A 60 kg humanoid hangs from a hoist, or from a safety tether while it learns to walk. Each shoulder needs an anchor for the eye bolt.

- Eye bolt: DIN 580 M8, shank 13 mm, collar 20 mm across. The collar must seat on its whole face.
- Below lies a flat 5 mm plate with two 4.5 mm holes, 32 mm apart. Under it, in line with them, a structural wall has M4 threads 9.5 mm deep.
- One anchor may have to catch the whole robot with a jerk of twice its weight: 1.2 kN, straight up.
- Production: 60 a year.

The pull has to reach the wall below, past a plate too thin for an M8 thread. A block on top of the plate takes the eye bolt, and two M4 × 25 screws tie it through the plate to the wall: 1,200 N / (2 × 8.8 mm²) = 68 MPa.

It is 16 mm high, so the whole 13 mm shank finds thread. The middle is 22 mm across, 1 mm wider than the collar all round. The ends shrink to a 6 mm radius round the screws, which gives a lozenge 44 mm long.

The screw heads are sunk 4.5 mm, and their counterbores begin 2.25 mm outside the collar, so nothing spoils its seat. Bending between the screws stays near 16 MPa at the thread.

The block is 7075-T6, milled from plate in two set-ups; the thread will be used often, and the harder alloy suits it.

The model, in CadQuery:

```python
"""Lifting block. Screwed through the neck plate into a shoulder plate; the eye bolt for hoist and tether seats with its whole collar."""

import math
import cadquery as cq

CLEAR = {2: 2.4, 2.5: 2.9, 3: 3.4, 4: 4.5, 5: 5.5, 6: 6.6}
SINK = {2.5: 5, 3: 6, 4: 7.5, 5: 9}
LIFT_BLOCK = (22, 44, 16)
LIFT_SCREWS = (-16, 16)
LIFT_SUNK = 4.5


def polar(r, angle):
    return r * math.cos(math.radians(angle)), r * math.sin(math.radians(angle))


wide, long, high = LIFT_BLOCK
end = long / 2 - LIFT_SCREWS[1]

# Where the straight flanks touch the middle round and the end rounds
lean = math.degrees(math.asin((wide / 2 - end) / LIFT_SCREWS[1]))
mid_x, mid_y = polar(wide / 2, lean)
end_x, end_y = polar(end, lean)
end_y += LIFT_SCREWS[1]

result = (
    cq.Workplane("XY")
    .moveTo(mid_x, -mid_y)
    .threePointArc((wide / 2, 0), (mid_x, mid_y))
    .lineTo(end_x, end_y)
    .threePointArc((0, long / 2), (-end_x, end_y))
    .lineTo(-mid_x, mid_y)
    .threePointArc((-wide / 2, 0), (-mid_x, -mid_y))
    .lineTo(-end_x, -end_y)
    .threePointArc((0, -long / 2), (end_x, -end_y))
    .close()
    .extrude(high)
    .faces(">Z")
    .workplane(origin=(0, 0, high))
    .pushPoints([(0, y) for y in LIFT_SCREWS])
    .cboreHole(CLEAR[4], SINK[4], LIFT_SUNK)
    .faces(">Z")
    .workplane(origin=(0, 0, high))
    .hole(8)
)
```
